- What it does: gives a finger hold on a small steel lever at the side of a lens shutter. The finger pushes it sideways by about 6 mm, against some 3 N.
- Datum: the point on the lever's centre line 30.1 mm from the optical axis; outward along the arm.
- Arm: 2.4 mm wide and 0.8 mm thick, reaching 4.0 mm outward from the datum.
- Case wall: 0.6 mm inward of the datum.
- To one side, the end of a flange stands 5.6 mm from the centre line, level with the foot. That is with the lever at rest; the push leads away from the flange.
- Nothing on the camera may be struck: keep within 15 mm outward.
- Worn by fingers and gloves, outdoors in dry weather. Black.
- 1,000 a year, fitted for good.

Fingers need a broader and softer edge than 0.8 mm steel offers. A small ABS moulding gives it, black right through, so wear does not show.

The foot is 10.6 mm wide, which leaves 0.3 mm to the flange beside it. From there the sides draw in to a narrow tip 8.6 mm out, with the corners rounded to 0.6 mm. The grip is 6.5 mm deep and hangs mostly to one side of the arm.

A pocket of 2.7 x 1.0 mm, 4.1 mm deep, takes the arm with room for glue. A second pocket, 4 x 2 mm and 3.2 mm deep, hollows the thick side. Across the depth the walls at the pockets are then 1.1 to 1.2 mm, which limits sink marks there. Beside the pockets the foot stays solid, 3.3 to 4 mm wide, and so does the tip, about 4 mm thick. Shallow sinks can therefore show on the broad faces; they change neither the hold nor the fit. The pockets have 0.5° of draft and the two broad faces about 1°, so the part leaves the mould.

The part in CadQuery (millimetres):

```python
"""Preview grip."""

import cadquery as cq

SHEET = 0.8
GRIP_ARM = 2.4


def pocket(width, height, depth, y=0):
    """A drafted pocket in the foot of a grip."""
    mouth = cq.Sketch().rect(width, height).vertices().fillet(0.1)
    return cq.Workplane("XY", origin=(0, y, 0)).placeSketch(mouth).extrude(depth, taper=0.5)


plan = [(-5.3, 0), (5.3, 0), (5.1, 1.5), (2.3, 4.9), (0.7, 8.6), (-0.7, 8.6), (-2.3, 4.9), (-5.1, 1.5)]
side = (
    cq.Workplane("YZ")
    .polyline([(-4.9, 0), (1.6, 0), (1.45, 8.7), (-4.75, 8.7)])
    .close()
    .extrude(6, both=True)
)

grip = (
    cq.Workplane("XZ")
    .polyline(plan)
    .close()
    .extrude(6, both=True)
    .edges("|Y and (not <Z)")
    .fillet(0.6)
    .intersect(side)
    .cut(pocket(GRIP_ARM + 0.3, SHEET + 0.2, 4.1))
    .cut(pocket(4, 2, 3.2, -2.7))
)

result = grip
```
